A hydraulic swivel's outer sleeve would be dragged round by its seals. This part keeps it still relative to the gear housing.

Datum: the rotation axis, with x and y across it, and heights from the housing's flat cover.

- The sleeve carries a valve block whose upright side face lies at x 58 and begins 2 mm above the cover. It can be tapped as needed.
- Two 12 mm dowels stand 17 mm out of the cover at x 98, y −21.6 and y −66.4.
- Seal drag: up to 200 N m, either way.
- The sleeve must stay free to find its own centre and height; nothing may clamp it to the cover.
- The valve block is lifted off from above for service.

A loose tongue between the dowels does the job: it stops rotation and leaves every other small movement free. It is one leg of an angle, 50 by 25 mm and 8 mm thick, milled from a 32 mm length of 50 x 25 mm mild steel bar and drilled with two holes.

The dowels leave 32.8 mm between them, so the tongue has 0.4 mm on each side. It reaches 50 mm from the valve block, past the dowels' centres, and lies 2 mm clear of the cover. It simply lifts out with the block.

At 98 mm from the axis, 200 N m is 2.0 kN on the tongue's edge. At the root, 32 mm away, the bending is 65 N m on a section 32 mm deep and 8 mm thick. That gives 48 MPa, well within mild steel. Two M8 x 20 screws, 16 mm apart in 9 mm holes, hold the short leg. Their heads begin 2.5 mm above the tongue, so the inner radius is only 2 mm; rolled angle of this thickness has more.

That leg sets the thickness. At the valve block's face the moment is 82 N m; levering on the leg's edge, it pulls the farther screw with 3.1 kN. From the middle of the tongue to that screw's head is 6.5 mm, so half the leg, 16 mm wide and 8 mm thick, is bent by 20 N m. That is some 120 MPa, and mild steel yields at 235. Legs 5 mm thick would pass at the tongue's root, but here the same sum gives some 370 MPa.

The model, in build123d:

```python
"""Driving dog.

x counts from the valve block's side face, y from midway between the dowels, z up from the tongue's underside, 2 mm above the cover.
SLEEVE_TOP and DOG_SCREW_Z count from a level 32 mm above the cover; only their difference matters here.
"""

from typing import NamedTuple
from build123d import *

DRILL_POINT = 0.18  # by diameter
G14, G38, G12 = 13.16, 16.66, 20.96
TAP_DRILL = {G14: 11.8, G38: 15.25, G12: 19}
SLEEVE_TOP = -30
DOG_W = 32
DOG_L = 50
DOG_H = 25
DOG_T = 8  # set by the short leg's bending between tongue and screws
DOG_R = 2  # inner radius, clear of the screw heads
DOG_SCREW_Y = 8
DOG_SCREW_Z = -13
BACK = (-1, 0, 0)
SIDES = (-1, 1)  # near, far; or rear, front


class Bore(NamedTuple):
    """A hole from its mouth along way. kind: blind, through, flat (counterbore) or fit (reamed); pitch: it is tapped; sink: it is countersunk so wide."""
    at: tuple
    way: tuple
    d: float
    depth: float
    kind: str = "blind"
    pitch: float = 0
    sink: float = 0

    @property
    def drill_d(self):
        return TAP_DRILL.get(self.d, round(self.d - self.pitch + 0.001, 1)) if self.pitch else self.d

    @property
    def drill_depth(self):
        return self.depth + (2 * self.pitch if self.kind == "blind" else 0)


def drill(holes, points=False):
    """points: blind and reamed holes end in the cone of a 140 degree drill."""
    cuts = [Solid.make_cylinder(d / 2, depth, Plane(h.at, z_dir=h.way)) for h in holes for d, depth in {(h.d, h.depth), (h.drill_d, h.drill_depth)}]
    tips = [Solid.make_cone(h.drill_d / 2, 0, DRILL_POINT * h.drill_d, Plane(h.at, z_dir=h.way).offset(h.drill_depth)) for h in holes if points and h.kind in ("blind", "fit")]
    sinks = [Solid.make_cone(h.sink / 2, 0, h.sink / 2, Plane(h.at, z_dir=h.way)) for h in holes if h.sink]
    add(cuts + tips + sinks, mode=Mode.SUBTRACT)


def outline(*corners):
    """A sketch through corners (x, y) or (x, y, radius), anticlockwise."""
    with BuildSketch() as flat:
        Polygon(*[c[:2] for c in corners], align=None)
        for x, y, *radius in corners:
            if radius:
                fillet(flat.vertices().sort_by_distance((x, y, 0))[0], radius[0])
    return flat.sketch


DOG_HOLES = [Bore((DOG_T, s * DOG_SCREW_Y, DOG_SCREW_Z - SLEEVE_TOP), BACK, 9, DOG_T, "through") for s in SIDES]

with BuildPart() as piece:
    extrude(Plane.XZ * outline((0, 0), (DOG_L, 0), (DOG_L, DOG_T), (DOG_T, DOG_T, DOG_R), (DOG_T, DOG_H), (0, DOG_H)), DOG_W / 2, both=True)
    drill(DOG_HOLES)

result = piece.part
```
